Each check valve in our pump needs a cage that guides its disc, limits its lift and carries its spring. Six go into a pump, 36,000 into a year's production.

Heights are from the flange of the steel seat, on which the cage stands:
- The seat's nose is 15.2 mm in diameter, with a groove 14.2 mm in diameter in the first 1.5 mm. The flange is 21 mm across.
- The disc, 14.4 mm across and 1.2 mm thick, closes at 3 mm. It should lift between 2 and 3.5 mm.
- The spring is 11 mm outside and is to be 9.3 mm long with the valve closed.
- A plug's flat end lies at 15.5 mm and keeps everything down.
- The bore around it is 22.5 mm; water leaves sideways.

Seat, disc, spring and cage must hold together in the hand, and come apart with a screwdriver. The disc strikes 950 times a minute in water at up to 71 °C.

It has to flex when it is fitted or taken off, and take light blows in water: a job for moulded acetal.

The cage fills the 15.5 mm under the plug. Four ribs, 3.5 mm wide, join a 2 mm high foot ring to the top, and water leaves through the windows between them. Inside, the ribs guide the disc with 0.2 mm of clearance and form ledges at 6.7 mm, which gives 2.5 mm of lift. Above the ledges they narrow around the spring, which ends under a 2 mm top.

Two barbs, 5 mm wide, reach into the seat's groove, 0.35 mm under the nose on each side. The foot ring is 0.35 mm clear of the nose elsewhere, so it can go oval as the barbs pass. I estimate 70 N to push it on, still to be tested. The barbs lie under two of the windows, so the mould can form their square backs from above without slides.

CAD program (OpenSCAD, mm):

```openscad
// Valve cage.

$fn = 96;

FINE = 1.5; // pitch of the plug's thread
PLUG_THREAD = 24;
PLUG_L = 10;
GLAND_DEPTH = 3.3;
VALVE_BORE = [[PLUG_THREAD + 1, GLAND_DEPTH], [PLUG_THREAD, 12.5], [PLUG_THREAD - FINE, 27.5], [17, 36]]; // diameter, depth
SEAT_FLANGE = 21;
SEAT_FLANGE_T = 2;
SEAT_NOSE = 15.2;
SEAT_TOP = 5;
BARB = 0.35;
BARB_W = 5;
BARB_Z = 1.4;
CAGE_RING = 2;
VALVE_D = 14.4;
VALVE_T = 1.2;
LIFT = 2.5;
CAGE_TOP = 2;
CAGE_H = VALVE_BORE[2][1] - PLUG_L - SEAT_FLANGE_T;
SPRING_D = 11;
eps = 0.01;

// Revolves (radius, height) points about the z axis.
module spin(points) {
    rotate_extrude() polygon(points);
}

// The inside of the cage: room for its ring to spring oval, over the seat's nose, round the valve up to its stop, round the spring.
module cage_room() {
    r = SEAT_NOSE / 2;
    guide = VALVE_D / 2 + 0.2;
    nose = SEAT_TOP - SEAT_FLANGE_T;
    stop = nose + VALVE_T + LIFT;
    top = CAGE_H - CAGE_TOP;
    spin([
        [0, -eps], [r + BARB, -eps], [r + BARB, CAGE_RING], [r + 0.1, CAGE_RING],
        [guide + 0.1, nose + 0.3], [guide, stop], [SPRING_D / 2 + 0.7, stop],
        [SPRING_D / 2 + 0.2, top], [0, top]
    ]);
}

// Four windows round a core and between crossed bars, which all narrow upwards by 1 degree a side.
module cage_windows() {
    height = CAGE_H - CAGE_RING;
    lean = height * tan(1);
    core = SPRING_D / 2 + 0.1;
    half = 3.5 / 2;
    bottom = CAGE_RING - eps;
    top = CAGE_H + 2 * eps;
    difference() {
        translate([0, 0, CAGE_RING]) cylinder(r = 12, h = height + eps);
        spin([[0, bottom], [core, bottom], [core - lean, top], [0, top]]);
        for (a = [0, 90])
            rotate([90, 0, a])
                linear_extrude(30, center = true)
                    polygon([[-half, bottom], [half, bottom], [half - lean, top], [lean - half, top]]);
    }
}

// It snaps on with about 70 N; the square backs of its barbs draw the seat out with it.
module valve_cage() {
    tip = SEAT_NOSE / 2 - BARB;
    root = SEAT_NOSE / 2 + BARB;
    difference() {
        spin([[0, 0], [SEAT_FLANGE / 2, 0], [SEAT_FLANGE / 2 - 0.4, 7], [8, CAGE_H], [0, CAGE_H]]);
        cage_room();
        cage_windows();
    }

    // a barb under each of two windows
    intersection() {
        spin([[root + 0.5, 0], [root - 0.1, 0], [tip, BARB_Z - 0.2], [tip, BARB_Z], [root + 0.5, BARB_Z]]);
        rotate(45) cube([SEAT_FLANGE, BARB_W, 2 * CAGE_RING], center = true);
    }
}

valve_cage();
```
